Electrical boxes on the back of a solar panel are sealed by soft gel that stands 1 mm below their rims, and each needs a cover that guards the gel, goes on with one push and comes off only with a tool. Taking the rim's plane and centre as datum, the box measures about 128 x 45 mm outside and 125.2 x 42.2 mm inside; a ledge along each long side reaches 24 mm from the long axis with its underside 10.1 mm down, and four pockets open at the top, 14.5 mm wide and centred 36 mm to either side of the middle, give room out to 26.65 mm from that axis. The panel's backsheet lies 14 mm below the rim and the frame's rear plane 7 mm above it; 1,500,000 covers a year face 25 years outdoors at -40 to 85 °C.

Since the gel already seals, the cover needs no gasket and can simply snap on. It is a 2 mm plate of flame-retardant PC, injection moulded with its four hooks in one piece.

Each hook is 14 mm wide and 1.4 mm thick, and its barb reaches 0.6 mm under the ledge with 0.25 mm of play. Springing over the ledge strains the root by about 1.5 x 1.4 x 0.6 / 10.35² = 1.2%, which PC bears. Behind the hook the pocket leaves 1.05 mm for that movement. A sloped lead-in on the barb lets one push close the lid.

Above every barb is a window of about 6.4 x 1.9 mm. Mould steel passes through it to form the barb's catching face, so no slide is needed, and later a screwdriver's blade reaches through it to free the hook. A spigot 0.8 mm deep centres the lid inside the rim and stays 0.2 mm above the gel.

CAD program (FreeCAD, mm):

```python
"""Lid."""

import math

import FreeCAD as App
import Part
from FreeCAD import Vector

BOX_L, BOX_W, BOX_H, BOX_R, WALL, DRAFT = 128, 45, 14, 4, 1.6, 1
LEDGE_W = 1.5
RIB_H = 1
BED_H = 0.6
FLOOR_AT = BED_H + WALL
PLATE_T = 1
PLATE_AT = FLOOR_AT + RIB_H
PLATE_TOP = PLATE_AT + PLATE_T
STRANDS_D = 2.6
CABLE_AT = PLATE_TOP + STRANDS_D / 2
LEDGE_AT = CABLE_AT - WALL
PLAY, FIT = 0.1, 0.25
HOOK_X, HOOK_W, HOOK_T, BARB_W, BARB, BARB_L = 36, 14, 1.4, 6, 0.8, 2.4
HOOK_Y, HOOK_L = BOX_W / 2 + LEDGE_W + 2 * PLAY, BOX_H - LEDGE_AT + FIT
LID_T, SPIGOT_T, SPIGOT_H = 2, 1, 0.8


def rounded_box(length, width, height, radius, z=0):
    """A box centred on the z axis, with its upright edges rounded."""
    box = Part.makeBox(length, width, height, Vector(-length / 2, -width / 2, z))
    upright = [e for e in box.Edges if e.BoundBox.ZLength > height / 2]
    return box.makeFillet(radius, upright)


def rectangle(length, width, center):
    """A level rectangular wire about its centre."""
    x, y = length / 2, width / 2
    corners = [Vector(-x, -y, 0), Vector(x, -y, 0), Vector(x, y, 0), Vector(-x, y, 0), Vector(-x, -y, 0)]
    return Part.makePolygon([center + p for p in corners])


def drafted_block(length, width, height, taper, center):
    """A block from a rectangle at center, up or down by height, narrowing by taper degrees a side."""
    inset = abs(height) * math.tan(math.radians(taper))
    start = rectangle(length, width, center)
    end = rectangle(length - 2 * inset, width - 2 * inset, center + Vector(0, 0, height))
    return Part.makeLoft([start, end], True, True)


def lid_windows():
    """A window over each barb; a screwdriver's blade frees the hook through it."""
    y = HOOK_Y + PLAY - LEDGE_W / 2
    return Part.makeCompound([
        drafted_block(BARB_W, LEDGE_W, HOOK_L + LID_T, -DRAFT, Vector(sx * HOOK_X, sy * y, -HOOK_L))
        for sx in (-1, 1)
        for sy in (-1, 1)
    ])


windows = lid_windows()

part = rounded_box(BOX_L, BOX_W, LID_T, BOX_R)
tabs = [
    Part.makeBox(HOOK_W, 2 * (HOOK_Y + HOOK_T), LID_T, Vector(x - HOOK_W / 2, -HOOK_Y - HOOK_T, 0))
    for x in (-HOOK_X, HOOK_X)
]
part = part.multiFuse(tabs).removeSplitter()

# spigot
outer, inner = [
    rounded_box(BOX_L - 2 * (inset + FIT), BOX_W - 2 * inset, SPIGOT_H, BOX_R - inset, -SPIGOT_H)
    for inset in (WALL, WALL + SPIGOT_T)
]
part = part.fuse(outer.cut(inner)).removeSplitter()

# hooks
hooks = [
    drafted_block(HOOK_W, HOOK_T, -HOOK_L - BARB_L, DRAFT / 2, Vector(sx * HOOK_X, sy * (HOOK_Y + HOOK_T / 2), 0))
    for sx in (-1, 1)
    for sy in (-1, 1)
]
part = part.multiFuse(hooks).removeSplitter()

# barbs, each with a lead-in
back, tip = HOOK_Y + HOOK_T / 2, -HOOK_L - BARB_L
profile = [
    (back, -HOOK_L),
    (HOOK_Y - BARB, -HOOK_L),
    (HOOK_Y - BARB, -HOOK_L - BARB_L / 4),
    (HOOK_Y + 2 * PLAY, tip),
    (back, tip),
    (back, -HOOK_L),
]
barbs = []
for x in (-HOOK_X, HOOK_X):
    for side in (-1, 1):
        wire = Part.makePolygon([Vector(x - BARB_W / 2, side * y, z) for y, z in profile])
        barbs.append(Part.Face(wire).extrude(Vector(BARB_W, 0, 0)))
part = part.multiFuse(barbs).removeSplitter()

part = part.cut(windows).removeSplitter()

result = part
Part.show(result)
```
